A drone's satellite and compass puck stands on top of a 4 mm aluminium rod, clear of the power wiring, and something has to join the two. The puck weighs 42 g and has a flat underside 34 mm across, which is the datum; the rod's end comes to 3 mm below it, on the same axis. Flight shocks reach about 3 g, or 1.2 N on the puck. Nothing magnetic may sit this close to the compass. One is needed per aircraft, 1,000 a year.

With only 1.2 N to carry, this is a matter of bonding area and low weight. A disc 30 mm across and 1.5 mm thick gives the puck about 700 mm² to be glued to. Below it a 6 mm stem takes the rod in a bore 8.5 mm deep.

The bore is 4.05 mm, which leaves a thin film for the adhesive all round the rod, and its floor lies 3 mm under the puck, so the rod finds its height by itself. The stem's wall is about 1 mm.

Aluminium doesn't disturb the compass. Every surface is round about one axis, so the piece is turned from bar and needs no second operation. I leave it plain.

The part in build123d (millimetres):

```python
"""Mast cap."""

from build123d import *

MAST_D = 4


def outline(points, r=0, plane=Plane.XY):
    """A polygon with corners of radius r."""
    with BuildSketch(plane) as sketch:
        Polygon(*points, align=None)
        if r:
            fillet(sketch.vertices(), r)
    return sketch.sketch


profile = [(0, 0), (15, 0), (15, -1.5), (3, -1.5), (3, -11.5), (MAST_D / 2 + 0.025, -11.5), (MAST_D / 2 + 0.025, -3), (0, -3)]

with BuildPart() as part:
    revolve(outline(profile, plane=Plane.XZ), Axis.Z)

result = part.part
```
